A therapy cycle has a cable that must cross its belt drive without ever touching a belt. Design the guide that carries it. Positions are from the crank axis at mid-plane: x forward, y left, z up, in mm.

- Cable: 6 mm, threaded through after the frame is finished.
- Start: (376, 0, -117). End: (-4, 0, 141), at the foot of a column.
- Steel side plates: inner faces at y = ±20.
- Housing: the guide enters it through a 10.2 mm wide slot in a 2 mm steel sheet, at (333, 0, -100), and is welded there too.
- Crank pulley: 240 across, at y 1.5 to 15.5.
- Countershaft at x 213, z -109: a 142 pulley at y -15.5 to -1.5 and a 32 pulley at y -1.5 to 15.5. The small one drives the crank pulley.
- Motor pulley: 20 across, at x 330, z -206, belted to the 142 pulley.
- Keep 3 mm from belts and pulleys.
- Rubber sleeves of 9.4 mm bore grip both ends.
- 300 a year, indoors.

The two belts lie on opposite sides of the mid-plane, so the guide can dodge each in turn. It starts in the middle, enters the housing by its slot, swings left to y = 14 past the 142 mm pulley, then crosses above the crank belt to y = -15. There it runs beside the crank pulley before coming back to the middle at the column.

A steel tube holds that path for good; a plastic hose could sag into a belt. I take 10 by 1 mm. The 8 mm bore leaves a 6 mm cable room to be pulled through, and the 9.4 mm sleeves stretch over the outside. At y = -15 the tube's wall just touches the right side plate, so it can be welded there without a bracket.

All five bends have the same 20 mm radius, so one bending former makes the whole part.

The part in CadQuery (millimetres):

```python
"""Harness conduit. A steel tube that takes the harness past both belts, from outside the housing into the column's foot. The program's origin lies at mid-plane, 80 mm behind the crank axis and 396 mm below it."""

import math
import cadquery as cq

BEAM_W = 40
DRIVE_IN = BEAM_W / 2
COUNTER_AT = (293, 287)
HOUSING_FROM = 41
TOP_BLEND = (11, 80)
CONDUIT_D = 10
CONDUIT_WALL = 1
CONDUIT_R = 20
CONDUIT = [(-133, 94, 0), (-106, 94, 0), (-76, 72, 0), (36, 72, 14), (120, 60, CONDUIT_D / 2 - DRIVE_IN), (270, 60, CONDUIT_D / 2 - DRIVE_IN)]  # s, n, y: from the countershaft's axis, s runs rearward up a slope of 38 degrees, and n square to it, up and forward; the path goes left of the motor belt, then right of the crank belt
COLUMN_TOP, COLUMN_LEAN, COLUMN_FOOT_Z = (-45, 747), 30, 537


def polar(r, angle, about=(0, 0)):
    return about[0] + r * math.cos(math.radians(angle)), about[1] + r * math.sin(math.radians(angle))


def turned_by(point, angle, about=(0, 0)):
    return polar(point[1], angle + 90, polar(point[0], angle, about))


def on_column(p, s):
    return turned_by((p, s), COLUMN_LEAN, COLUMN_TOP)


def on_slope(s, n):
    return turned_by((s, -n), SLOPE, COUNTER_AT)


SLOPE = HOUSING_FROM + 90 + TOP_BLEND[0]
FOOT_S = (COLUMN_FOOT_Z - COLUMN_TOP[1]) / math.cos(math.radians(COLUMN_LEAN))
CONDUIT_WAY = [cq.Vector(x, y, z) for (x, z), y in [*[(on_slope(s, n), y) for s, n, y in CONDUIT], (on_column(0, FOOT_S), 0)]]

centre = cq.Wire.makePolygon(CONDUIT_WAY).fillet(CONDUIT_R)
tube = (
    cq.Workplane(cq.Plane(origin=CONDUIT_WAY[0], normal=CONDUIT_WAY[1] - CONDUIT_WAY[0]))
    .circle(CONDUIT_D / 2)
    .circle(CONDUIT_D / 2 - CONDUIT_WALL)
    .sweep(centre)
)

result = tube
```
